In a balancing air cylinder, this part holds the pressure and guides the piston. The piston has a 100 mm lip seal and guide ring and moves 174 mm, all day, at up to 0.7 MPa. Two end heads close the barrel: their shoulders are 110 mm across and stand 224 mm apart, and from each a 99.9 mm spigot reaches 10 mm inward. Each spigot carries an O-ring of 95 x 3 mm, 3 to 7 mm from its shoulder, and is pushed in by hand. Four 8 mm tie rods pull the heads together; they run parallel to the axis at 46 mm each way from it. Operators feel any sticking of the seal. Forty cylinders are built a year.

Pressure hardly loads this tube: 0.7 MPa on a 100 mm bore with a 5 mm wall is 7 MPa of hoop stress. What matters is a smooth, hard bore and ends that don't cut seals. I turn it from 6061-T6, hone the bore a few hundredths oversize and hard-anodise it, which gives the lip seal a surface that wears slowly. The coat roughens the bore and closes it by just over that allowance, so a light second honing brings it to 100 mm and to Ra 0.4 µm or better.

The outside is 110 mm, the same as the heads' shoulders, and 6 mm clear of the tie rods. The length is 224 mm, faced square so that the rods clamp it evenly.

A fitted O-ring stands about 101 mm across before it is squeezed. Each end therefore opens to 101.8 mm and narrows to the bore over 2.5 mm, at 20 degrees. The ring enters freely and is pressed in gradually. The lead-in ends before the ring's seat, which starts at 3 mm. Outside, both ends have 1 mm chamfers.

The model, in CadQuery:

```python
"""Cylinder barrel."""

import math
import cadquery as cq

BORE = 100
BARREL_D = 110
BARREL_START = 104
BARREL_END = 328
LEAD_IN = 2.5
LEAD_ANGLE = 20
CHAMFER = 1

length, mouth = BARREL_END - BARREL_START, round(BORE + 2 * LEAD_IN * math.tan(math.radians(LEAD_ANGLE)), 1)

# the heads' O-rings and the piston's seal go in greased, over the lead-ins
result = (
    cq.Workplane("XZ")
    .polyline(
        [
            (BORE / 2, LEAD_IN),
            (mouth / 2, 0),
            (BARREL_D / 2 - CHAMFER, 0),
            (BARREL_D / 2, CHAMFER),
            (BARREL_D / 2, length - CHAMFER),
            (BARREL_D / 2 - CHAMFER, length),
            (mouth / 2, length),
            (BORE / 2, length - LEAD_IN),
        ]
    )
    .close()
    .revolve(360, (0, 0, 0), (0, 1, 0))
)
```
